This is the side wall of a robot thumb's first link. There is one on each side, and one part should fit both. The hand is used for teaching, so the wall must be clear.

All distances run back from the thumb's bend axis. The walls' inner faces are 14.4 mm apart. Between them lie a fixed axle on the bend axis and a solid core. The core has a crossbar from 9.5 to 14.5 mm, 16.4 mm high, and a web 5.2 mm high that runs back to 31.6 mm. The next link turns on the axle with a drum of 7 mm radius; its walls lie 0.1 mm inside these and begin 7.5 mm ahead of the bend axis. One wall also carries a small angle sensor on its inner face; its far corner is 8.0 mm from the bend axis.

The link swings 15 degrees each way about a point 29 mm back, and a fixed barrel begins at 37 mm. Bending in the wall's plane reaches 0.51 N m. Hands will hold it. Twenty a year.

One part can serve both sides if it is symmetrical about its centre line, so every hole and edge is. It is routed from 2 mm polycarbonate sheet, which is clear and stands knocks.

The outline tapers from 10 mm radius at the bend axis to 7 mm radius at a point 24 mm behind it. The large end covers the next link's drum and leaves 2 mm of plate beyond the sensor's corner. The taper just covers the 16.4 mm crossbar. The small end stops 31 mm back, so it stays clear of the barrel when the thumb swings.

Four countersunk M1.6 screws hold it: one in the axle, two in the crossbar 5.2 mm apart, and one in the web at the rear. Two in the crossbar keep the wall from turning on the core.

Even if one wall took all 0.51 N m, the section through those two holes would see 510/84 = 6 MPa. The heads are flush outside, and the inner face is flat for the link that turns beside it.

The model, in FreeCAD:

```python
"""Thumb plate. The origin is at the rear screw, on the inner face; x runs forward to the bend axis at x = 24, and z outward."""

import FreeCAD as App
import Part
from FreeCAD import Vector
from math import acos, atan2, cos, degrees, dist, radians, sin

CLEARANCE = {1.6: 1.7, 2: 2.2, 2.5: 2.7, 3: 3.2, 4: 4.3, 5: 5.3, 6: 6.6}
SUNK_HEAD = {1.6: 3.6, 2: 4.48, 2.5: 5.6, 3: 6.3, 4: 8.96}  # the sharp cone, and so the countersink: ISO 7046 for M1.6 and M3, else ISO 10642
SIDE = 2  # clear side plates
THUMB_LINKS, THUMB_R = (24, 26, 34), (7, 10, 8)
HUB_SCREWS = [(12, -2.6), (12, 2.6)]


def polar(r, angle, about=(0, 0)):
    return Vector(about[0] + r * cos(radians(angle)), about[1] + r * sin(radians(angle)), 0)


def heading(a, b):
    return degrees(atan2(b[1] - a[1], b[0] - a[0]))


Z = Vector(0, 0, 1)


def countersunk(points, along, d, depth):
    """Countersunk holes that enter at the points, as solids to cut."""
    head, r = SUNK_HEAD[d] / 2, CLEARANCE[d] / 2
    sink = head - r
    tools = []
    for p in points:
        cone = Part.makeCone(head, r, sink, p, along)
        shank = Part.makeCylinder(r, depth - sink, p + along * sink, along)
        tools.append(cone.fuse(shank))
    return tools


def level(points, z):
    return [Vector(x, y, z) for x, y in points]


def bar(a, ra, b, rb):
    """The face within two circles and the tangents between them."""
    turn, lean = heading(a, b), degrees(acos((ra - rb) / dist(a, b)))
    a1, a2 = polar(ra, turn - lean, a), polar(ra, turn + lean, a)
    b1, b2 = polar(rb, turn - lean, b), polar(rb, turn + lean, b)
    return Part.Face(Part.Wire([
        Part.LineSegment(a1, b1).toShape(),
        Part.Arc(b1, polar(rb, turn, b), b2).toShape(),
        Part.LineSegment(b2, a2).toShape(),
        Part.Arc(a2, polar(ra, turn + 180, a), a1).toShape(),
    ]))


span = THUMB_LINKS[0]
part = bar((0, 0), THUMB_R[0], (span, 0), THUMB_R[1]).extrude(Z * SIDE)
for hole in countersunk(level([(0, 0), (span, 0), *HUB_SCREWS], SIDE), -Z, 1.6, SIDE):
    part = part.cut(hole)

result = part
Part.show(result)
```
